One piece must carry the lead nut of a wafer prealigner's lift, which rises 20 mm, and darken its home sensor from the bottom up to a lift of 5.2 mm; 200 a year, clean and dry room. In mm from the vertical screw's axis and the lift plate's lower edge, with the lift down, that edge runs from x 16 to 52, y -5 to 1, with M3 threads at x 30 and 38, y -2; a carriage that rises with it fills x 20.5 to 47.5 behind y 1 and hangs 1.35 below the edge, and the sensor's beam crosses at x 56, y 6.5, z -0.8, in a fork 6 wide that opens toward -y and ends at y 11. The nut, 10 across and 14 long with a flange 22 x 12 x 3 and M2.5 screws 16 apart, pushes up with at most 0.024 N m x 2π x 0.27 / 0.001 m = 41 N.

The sensor sets the thickness. The beam starts 0.8 mm below the plate's edge and must stay dark for 5.2 mm of lift, so the piece reaches 0.8 + 5.2 = 6 mm down. A finger 3 mm wide enters the fork with 1.5 mm on either side and goes 2.5 mm past the beam. As part of the holder, it needs no setting of its own.

The nut's flange lies underneath and its body passes up through a 10.5 mm hole. The upward push then presses flange against holder and doesn't pull on the nut's screws.

Between nut and finger, the bar's rear edge stops at y 0.6, 0.4 mm short of the carriage. That leaves it 8.6 mm wide. At the plate's corner it carries 41 x 16 = 656 N mm on 8.6 x 6² / 6 = 52 mm³, or 13 MPa, which is little for 6061-T6.

The flat outline is milled and drilled from one side, then anodised.

The part in CadQuery (millimetres):

```python
"""Lift nut holder. The origin lies on the lead screw, in the underside."""

import cadquery as cq

CLEAR = {2: 2.2, 2.5: 2.7, 3: 3.4, 4: 4.5}
MILL_R = 3.5
RAIL_12 = dict(w=12, h=8, pitch=25, sink=4.5, top=13, gap=3, wide=27, long=34.7, along=15, across=20, deep=3.5)
BLOCK_W = 28
NUT_D = 10
NUT_SCREWS = 16
HOLDER_T = 6
NUT_HOLE = NUT_D + 0.5
HOLDER_NOSE = 12
HOLDER_HALF = 8
UPRIGHT_Y = 40
LIFT_DRIVE_X = 22
LIFT_SCREW_Y = UPRIGHT_Y - BLOCK_W / 2
LIFT_PLATE_T = 6
LIFT_PLATE_Y = UPRIGHT_Y - RAIL_12["top"] - LIFT_PLATE_T
LIFT_HOLDER_X, LIFT_HOLDER_GAP = (52, 60), 0.4
VANE_X = 78
VANE_W = 3
VANE_TIP = 35


def both(size, middle=0):
    return middle - size / 2, middle + size / 2


screws_y = LIFT_PLATE_Y + LIFT_PLATE_T / 2 - LIFT_SCREW_Y
(vane, end), tip, neck = both(VANE_W, VANE_X - LIFT_DRIVE_X), VANE_TIP - LIFT_SCREW_Y, screws_y + LIFT_PLATE_T / 2 - LIFT_HOLDER_GAP

holder = (
    cq.Workplane("XY")
    .polyline([(-HOLDER_NOSE, -HOLDER_HALF), (end, -HOLDER_HALF), (end, tip), (vane, tip), (vane, neck), (HOLDER_NOSE, neck), (HOLDER_NOSE, HOLDER_HALF), (-HOLDER_NOSE, HOLDER_HALF)])
    .close()
    .extrude(HOLDER_T)
    .edges("|Z")
    .filter(lambda e: abs(e.Center().y - neck) < 0.01)
    .fillet(MILL_R)
)
holder = (
    holder.faces(">Z")
    .workplane(origin=(0, 0, HOLDER_T))
    .pushPoints([(0, 0)])
    .hole(NUT_HOLE)
    .pushPoints([(x, 0) for x in both(NUT_SCREWS)])
    .hole(2.5)
    .pushPoints([(x - LIFT_DRIVE_X, screws_y) for x in LIFT_HOLDER_X])
    .hole(CLEAR[3])
)

result = holder
```
